The left drive wheel of a small robot hangs on this arm, which swings 1.85° each way so that the tyre follows the deck. Datum: wheel axis at the gearbox's mounting face; x forward, y outward, z up, in mm.

- Gearbox: 60 across, inboard of y = 0. Pilot 40 across and 3 long, four M5 threads on a 52 circle at 45°, output journal of 17.
- Wheel: inner face at y = 10.
- Pivot shaft: end of 10 diameter at x = 124, z = -14, from y = -6 to 8, to be held fast, with a 3 mm upright cross hole at y = 1.
- Spring, 14 across, pressing down at x = -52, y = 1, z = 6, round a fixed upright M5 rod. Two elastic stops on the same rod, 10 across, end the swing: the lower one's top is at z = -11.3, the upper one's underside at z = 11.8.
- Load: 100 N at the tyre, whose middle is at y = 25.
- 1,500 a year.

Pilot, pivot bore and mounting face decide how true the wheel runs, so I mill the arm from 6061-T6 in three set-ups.

Only 10 mm lie between gearbox face and wheel. The head, 60 mm square, is therefore 8 mm thick and leaves the wheel 2 mm. It has a 40 mm pilot seat 3.5 mm deep, a 22 mm bore round the journal, and countersinks that keep the four M5 heads out of the wheel's way.

Away from the gearbox the arm grows inward to 14 mm, which gives the pivot shaft a full-length bore in a 20 mm eye and the spring a broad seat. The tyre's load, 24 mm outside the arm's middle, twists the neck with 2.4 Nm. At its 8 mm thick root, 22 mm high, that is under 7 MPa.

The tail's hole is 7.5 mm for a 5 mm rod: at full swing its edges shift by about 0.7 mm, and there are 1.25. A 3 mm hole through the eye takes the pin that locks arm and shaft.

CAD program (build123d, mm):

```python
"""Left swing arm."""

import math
from build123d import *

def polar(radius, degrees, centre=(0, 0)):
    return (centre[0] + radius * math.cos(math.radians(degrees)), centre[1] + radius * math.sin(math.radians(degrees)))


SIDES = (1, -1)  # the arm's lower and upper edges
DOWNWARD = (Align.CENTER, Align.CENTER, Align.MAX)
CLEAR = {3: 3.4, 4: 4.5, 5: 5.5, 6: 6.6}  # ISO 273 medium
SINK = {4: 9, 5: 11.2}  # countersinks for ISO 10642
CROSS_PIN = 3
WHEEL_D = 80
AXLE_Z = WHEEL_D / 2
DRIVE_PILOT = 40
DRIVE_BOLTS = [polar(52 / 2, 45 + 90 * k) for k in range(4)]
ARM_IN, ARM_OUT, ARM_HEAD, ARM_EYE, ARM_TAIL, ARM_RELIEF = 6, 8, 60, 20, 12, 64
ARM_T, ARM_MIDDLE = ARM_IN + ARM_OUT, (ARM_OUT - ARM_IN) / 2
PILOT_DEPTH, ARM_BORE, TAIL_HOLE = 3.5, 22, 7.5
PIVOT_X = 124
PIVOT_Z = 26
PIVOT = (PIVOT_X, PIVOT_Z - AXLE_Z)
PIVOT_END = 10
SPRING_X = -52
SEAT_CHAMFER = 0.4


def span(u0, u1, v0, v1, radius=0):
    """A rectangle between two pairs of limits."""
    face = Face.make_rect(abs(u1 - u0), abs(v1 - v0)).moved(Pos((u0 + u1) / 2, (v0 + v1) / 2))
    return face.fillet_2d(radius, face.vertices()) if radius else face


def near(vertices, *points):
    return [min(vertices, key=lambda v: math.dist((v.X, v.Y), p)) for p in points]


def turned(*profile):
    """A solid of revolution about Z through (radius, z) points."""
    with BuildPart() as part:
        with BuildSketch(Plane.XZ):
            Polygon(*profile, align=None)
        revolve(axis=Axis.Z)
    return part.part


def countersink(d, depth):
    """A countersunk clearance hole that goes down from z = 0."""
    return turned((0, -depth), (CLEAR[d] / 2, -depth), (CLEAR[d] / 2, (CLEAR[d] - SINK[d]) / 2), (SINK[d] / 2, 0), (0, 0))


def facing(point, way, across=None):
    """The place at a point whose Z axis looks the given way."""
    return Location(Plane(point, x_dir=across or ((0, 1, 0) if abs(way[0]) == 1 else (1, 0, 0)), z_dir=way))


def swing_arm_outline(side):
    """Seen from outside; the left arm's own Y points down."""
    x, y = PIVOT[0], -side * PIVOT[1]
    root, neck = ARM_EYE / 2 + 1, ARM_EYE / 2 - 2
    with BuildSketch() as outline:
        RectangleRounded(ARM_HEAD, ARM_HEAD, 10)
        add(span(SPRING_X - 9, 0, -ARM_TAIL / 2, ARM_TAIL / 2, 1.5))
        Polygon((ARM_HEAD / 2, -root), (x, y - neck), (x, y + neck), (ARM_HEAD / 2, root), align=None)
        with Locations((x, y)):
            Circle(ARM_EYE / 2)
        roots = [p for s in SIDES for p in ((-ARM_HEAD / 2, s * ARM_TAIL / 2), (ARM_HEAD / 2, s * root), (x - 6, y + s * neck))]
        fillet(near(outline.vertices(), *roots), 7)
    return outline.sketch


side = 1

pivot = (PIVOT[0], -side * PIVOT[1])
with BuildPart() as arm:
    with BuildSketch(Plane.XY.offset(-ARM_IN)):
        add(swing_arm_outline(side))
    extrude(amount=ARM_T)
    Box(ARM_RELIEF, ARM_RELIEF, ARM_T, align=DOWNWARD, mode=Mode.SUBTRACT)
    add(turned((0, 0), (DRIVE_PILOT / 2 + SEAT_CHAMFER, 0), (DRIVE_PILOT / 2, SEAT_CHAMFER), (DRIVE_PILOT / 2, PILOT_DEPTH), (0, PILOT_DEPTH)), mode=Mode.SUBTRACT)
    Hole(ARM_BORE / 2)
    with Locations(pivot):
        Hole(PIVOT_END / 2)  # H7
    chamfer([e for e in arm.edges().filter_by(GeomType.CIRCLE) if abs(e.radius - PIVOT_END / 2) < 0.01], SEAT_CHAMFER)
    with Locations(*[(*p, ARM_OUT) for p in DRIVE_BOLTS]):
        add(countersink(5, ARM_OUT), mode=Mode.SUBTRACT)
    for at, d in (((SPRING_X, 0), TAIL_HOLE), (pivot, CROSS_PIN)):
        with Locations(facing((*at, ARM_MIDDLE), (0, 1, 0))):
            Hole(d / 2)

result = arm.part
```
